Arc spatter from the contacts of a sealed contactor must not fall into the magnetic drive below, so a partition is needed between them that also guides the 4 mm shaft and keeps the hot copper contact bridge from turning. It lies on a steel pole plate, 2.5 mm thick with a 6.4 mm central hole, in a cup of 45 mm bore, with the arc chamber standing on its edge; the plunger strikes the plate's underside, and a keying tower of 8.4 x 3.4 mm comes up 18 mm from the axis, its long side parallel to the bridge. Measured up from the plate, the bridge's plastic bush has a downward-open socket, 14.4 x 12.4 mm with its long side along the bridge, with rim at 3.1 mm and roof at 9.6 mm, both 2.5 mm higher when closed, and inside it an 8 mm washer and its clip ride on the shaft, never lower than 1.6 mm; the yearly need is 200,000.

One moulding does the three jobs: shield, shaft bearing and guide for the bridge. Flame-retardant, glass-filled polyamide will do, as only the bush and the shaft slide on it and the hot copper never touches it; its temperature at full current is to be tested.

The disc is 44.6 mm across, 0.2 mm a side inside the cup, and 1 mm thick, which leaves 0.6 mm under the clip. An 8.8 x 3.8 mm opening fits round the tower and keeps the disc square to it.

A hub of 6.3 mm lines the plate's hole. With the disc it gives the shaft 3 mm of bearing in a 4.2 mm bore. It ends 0.5 mm short of the plate's underside.

The oblong collar is 14 x 12 mm at its top, 0.2 mm a side inside the bush's socket. It rises to 8.5 mm, so 2.9 mm still overlap when the contacts are closed. Its hollow, 12 x 10 mm at the top, clears the washer. Walls are 1 to 1.2 mm throughout, and everything draws along the axis, so the mould needs no slide.

CAD program (OpenSCAD, mm):

```openscad
// Chamber floor.

$fn = 96;

DRAFT = 0.6;
FIT = 0.1;
PLAY = 0.2;
BLEND = 0.5;  // the hub ends this far short of the plate's underside
CUP_OD = 48;
CUP_T = 1.5;
TOWER_W = 8.4;
TOWER_T = 3.4;
TOWER_CORNER = 1;
PIN_Y = -18;
PLATE_T = 2.5;
PLATE_HOLE = 6.4;
BUSH_BORE = 4.2;
FLOOR_T = 1;
GUIDE_L = 14;
GUIDE_W = 12;
GUIDE_CORNER = 1.5;
GUIDE_H = 7.5;
CUP_R = CUP_OD / 2 - CUP_T;
STACK_R = CUP_R - PLAY;
eps = 0.01;

// The outline of the bobbin's terminal tower, which keys pole plate, floor and chamber.
module tower(margin = 0) {
    translate([0, PIN_Y])
        offset(r = TOWER_CORNER + margin)
            square([TOWER_W - 2 * TOWER_CORNER, TOWER_T - 2 * TOWER_CORNER], center = true);
}

// The floor's collar, over which the bridge bush slides without turning.
// Its nominal outline is at GUIDE_H; a positive draft widens it towards the floor.
module guide(margin = 0, draft = 0, over = 0) {
    r = GUIDE_CORNER + margin;
    hull()
        for (x = [-1, 1], y = [-1, 1])
            translate([x * (GUIDE_L / 2 - GUIDE_CORNER), y * (GUIDE_W / 2 - GUIDE_CORNER), 0])
                cylinder(h = GUIDE_H + over,
                         r1 = r + GUIDE_H * tan(draft),
                         r2 = r - over * tan(draft));
}

difference() {
    union() {
        cylinder(h = FLOOR_T, r = STACK_R, $fn = 192);
        translate([0, 0, FLOOR_T])
            guide(draft = DRAFT);
        // lines the pole plate's hole, as the shaft's upper bearing
        translate([0, 0, BLEND - PLATE_T])
            cylinder(h = PLATE_T - BLEND + eps, d = PLATE_HOLE - FIT);
    }
    translate([0, 0, -eps])
        linear_extrude(FLOOR_T + 2 * eps)
            tower(PLAY);
    translate([0, 0, FLOOR_T])
        guide(-FLOOR_T, -DRAFT, eps);
    translate([0, 0, BLEND - PLATE_T - eps])
        cylinder(h = PLATE_T - BLEND + FLOOR_T + 2 * eps, d = BUSH_BORE);
}
```
